A robot's boom turns about a fixed vertical hub through spur gears, which have some play. To hold and read the boom's true angle, a brake and an encoder work on a part that stands still on the hub. You are designing that part; one a year.

- It sits on the fixed gear: bore 72 mm, tip diameter 174 mm. Ten M5 screws on a 97 mm circle clamp it together with gear and bearing.
- The caliper turns with the boom. It is made for a disc 4 mm thick and 176 mm across, its pads reach in to a radius of 66 mm, and it clamps with 1.3 kN.
- The caliper's lower jaw is 13.8 mm thick and must pass above the gear's teeth.
- A magnetic ring scale, 112 x 128 mm, is glued on top and must run true.
- A bundle of cables and a hose rises through the middle and twists as the boom turns.

Brake face, pilot and scale seat must all run true to one axis, which makes this a turned part. C45 steel bears the pads well.

A pilot of 71.95 mm, 3 mm deep, centres it in the gear's 72 mm bore. Above that stands a hub of 114 mm, wide enough for the ten screws, and at its top the rim spreads to 176 mm.

The rim is 4 mm thick, as the caliper wants, and its underside lies 16 mm above the gear. That leaves about 2 mm for the 13.8 mm jaw over the teeth. The rim's top thus lies 20 mm above the gear.

On the top face everything nests by diameter: screw heads end at 105.5 mm, the scale takes 112 to 128, and the pads begin at 132.

A flat face centres nothing: glued on 0.1 mm off the axis, the scale misreads the angle by up to 0.1 / 60 = 0.0017 rad, or 0.1 degrees. The face inside the scale is therefore raised by 1 mm, as a shoulder of 111.95 mm turned true to the pilot. It also carries the screw heads and brings the total height above the gear to 21 mm. The play of shoulder and pilot, 0.025 mm off the axis each, still costs up to 0.05 / 60 = 0.0008 rad, or 0.05 degrees.

With a friction of 0.35 the brake holds 2 x 0.35 x 1,300 x 0.077 = 70 N m. The bore is 60 mm, with a 3 mm bevel at its upper edge so that the cables do not chafe.

The model, in CadQuery:

```python
"""Slew disc."""

import cadquery as cq

SLEW_PCD = (97, 148)
SLEW_BOLTS = 10
SLEW_DISC = (176, 4, 20)
SLEW_SHOULDER = (111.95, 1)  # diameter and height of what centres the ring scale
M5_CLEAR = 5.5


def make_slew_disc():
    """Stands still on the fixed gear. The boom brakes on it and reads its angle from it, past the play of the gears"""
    (d, t, h), (shoulder, rise) = SLEW_DISC, SLEW_SHOULDER
    spigot = cq.Workplane("XY", origin=(0, 0, -3)).circle(71.95 / 2).extrude(3).faces("<Z").edges().chamfer(0.5)
    hub = cq.Workplane("XY").circle(114 / 2).extrude(h - t).faces("<Z").edges().chamfer(0.5)
    rim = cq.Workplane("XY", origin=(0, 0, h - t)).circle(d / 2).extrude(t).edges("%CIRCLE").chamfer(0.5)
    top = cq.Workplane("XY", origin=(0, 0, h)).circle(shoulder / 2).extrude(rise).faces(">Z").edges().chamfer(0.3)

    disc = hub.union(spigot).union(rim).union(top)
    disc = disc.faces(">Z").workplane(origin=(0, 0, 0)).hole(60)
    disc = disc.faces(">Z").edges(cq.selectors.RadiusNthSelector(0)).chamfer(3)
    disc = disc.faces("<Z").edges(cq.selectors.RadiusNthSelector(0)).chamfer(1)
    return (
        disc.faces(">Z").workplane(origin=(0, 0, 0))
        .polarArray(SLEW_PCD[0] / 2, 0, 360, SLEW_BOLTS)
        .hole(M5_CLEAR)
    )


result = make_slew_disc()
```
